Gripping surface for the index and ring fingertips of a prosthetic hand: two a hand, 400 a year.

Datum: the pin of the fingertip's joint; x toward the end, y toward the palm.
- It lies on a printed nylon fingertip. The seat is flat at y 4 from x 12 to 26 mm, then slopes to y 0.8 at x 44. At x 12 the nylon steps up to the outside, with a 1 mm radius in the corner.
- Its outside continues the fingertip's: y 6.2 and 14 mm wide at x 10; y 5.2 and 11.4 mm wide at x 33; y 4.2 and 10 mm wide at x 39.5; rounded end at x 43.
- An M2 cap screw with a 3.8 mm head sits on the seat at x 15. It must stay within reach of a key, since fingertips get replaced.
- It holds smooth things such as cups and cards.
- Load: up to 59 N, pressing at x 37.
- It mustn't peel off in daily handling.

A pad that mustn't peel off, on a seat with no room for fasteners, is best moulded in place. Silicone is pressed onto the primed nylon fingertip, which lies in the mould as an insert and forms the pad's inner face.

The seat and the fingertip's outline fix most of the shape. Between them the pad is 2.1 mm thick near the joint and about 2.6 mm toward the end, where objects are pinched.

Eleven grooves cross the gripping face at a 2 mm pitch, from x 19 on. Each is 0.7 mm wide and 0.4 mm deep, so 1.3 mm ribs stand between them. They are too low to bend: the soft silicone presses flat on a smooth surface, and the grooves take up the water from a wet cup. Along the middle, about 1.5 mm of rubber or more stays beneath.

A 4.2 mm hole at x 15 leaves the screw's head open to the key. The grooves begin behind it, so no thin web lies between hole and groove. The seat-side corner at the root has a 1 mm radius, like the fingertip's step that it lies against.

Peeling would start at the bond's edge on the outside. Grooves that ran right down the sides would notch that edge 0.4 mm deep, so all eleven end 1 mm above the seat and leave it whole.

The model, in CadQuery:

```python
"""Finger pad."""

import math
import cadquery as cq

M2_HEAD = 4.2
HEAD_W = 18.6
CAP_X = 10
TANG_END = 26
TIP_SCREW_X = 15
TIP_SEAT_Y = 4
PAD_START, PAD_CORNER, PAD_END_Y, RIB_START, RIB_PITCH, RIB_GAP, RIB_DEPTH = 12, 1, 0.8, 19, 2, 0.7, 0.4
RIB_HEM = 1  # the grooves end this far above the seat, so that the bond's edge stays whole


def smooth(rows, count):
    """Rows at even steps, on curves that pass through the given rows and never overshoot them."""
    steps = [max(abs(v - u) for u, v in zip(a, b)) for a, b in zip(rows, rows[1:])]
    rates = [[(v - u) / h for u, v in zip(a, b)] for a, b, h in zip(rows, rows[1:], steps)]
    slopes = [rates[0], *([2 * p * q / (p + q) if p * q > 0 else 0 for p, q in zip(a, b)] for a, b in zip(rates, rates[1:])), rates[-1]]
    starts, out = [sum(steps[:i]) for i in range(len(steps) + 1)], []
    for i in range(count):
        s = starts[-1] * i / (count - 1)
        k = max(j for j in range(len(steps)) if starts[j] <= s)
        t, h = (s - starts[k]) / steps[k], steps[k]
        out.append([(1 + 2 * t) * (1 - t) ** 2 * a + t * (1 - t) ** 2 * h * p + t * t * (3 - 2 * t) * b + t * t * (t - 1) * h * q
                    for a, b, p, q in zip(rows[k], rows[k + 1], slopes[k], slopes[k + 1])])
    return out


def oval(turn, fullness):
    """The point of a unit superellipse in that direction: fullness 2 is a circle, 6 nearly a square."""
    c, s = math.cos(turn), math.sin(turn)
    r = (abs(c) ** fullness + abs(s) ** fullness) ** (-1 / fullness)
    return r * c, r * s


def oval_ring(x, high, half, fullness=2.8, around=20):
    """A closed curve round a digit's section, from its half height, half width and fullness."""
    ring = [oval(math.tau * (around // 4 + j + 0.5) / around, fullness) for j in range(around)]
    points = [cq.Vector(x, -high * c, half * s) for c, s in ring]
    edge = cq.Edge.makeSpline(points, periodic=True, parameters=list(range(around + 1)))
    return cq.Wire.assembleEdges([edge])


def tip_body(length, wall=0.0, dome=3.5, count=22):
    """A smooth, domed fingertip; with wall, what lies that far inside it."""
    rows = [(CAP_X, 6.2, 7), (CAP_X + (length - CAP_X) * 0.35, 6.1, 6.7), (length - 10, 5.2, 5.7), (length - 3.5, 4.2, 5)]
    x, high, half = rows[-1]
    for f in (0.95, 0.85, 0.7, 0.5, 0.3, 0.12):
        rows.append((x + dome * math.sqrt(1 - f * f), high * f, half * f))
    rows, sections = smooth(rows, count), []
    for k, (x, high, half) in enumerate(rows):
        before, after = rows[max(k - 1, 0)], rows[min(k + 1, count - 1)]
        run, rise = after[0] - before[0], after[1] - before[1]
        inward = wall / max(abs(run) / math.hypot(run, rise), 0.6)
        sections.append(oval_ring(x, high - inward, half - wall))
    return cq.Workplane(obj=cq.Solid.makeLoft(sections))


length = 43  # from the joint's pin to the end

pad_zone = (
    cq.Workplane("XY")
    .polyline([(PAD_START, 9), (PAD_START, TIP_SEAT_Y), (TANG_END, TIP_SEAT_Y), (length + 1, PAD_END_Y), (length + 1, 9)])
    .close()
    .extrude(HEAD_W / 2, both=True)
    .edges("|Z")
    .fillet(PAD_CORNER)
)

# The gaps between the pad's ribs
rib_count = int((length - 3 - RIB_START) / RIB_PITCH) + 1
groove_y = PAD_END_Y + 1.3
grooves = (
    cq.Workplane("XY")
    .pushPoints([(RIB_START + k * RIB_PITCH, groove_y) for k in range(rib_count)])
    .box(RIB_GAP, 9 - groove_y, 24, centered=(False, False, True))
    .cut(tip_body(length, RIB_DEPTH))
    .intersect(pad_zone.translate((0, RIB_HEM, 0)))
)

screw_head = cq.Workplane("XZ", origin=(TIP_SCREW_X, TIP_SEAT_Y, 0)).circle(M2_HEAD / 2).extrude(-6)

result = tip_body(length).intersect(pad_zone).cut(grooves).cut(screw_head)
```
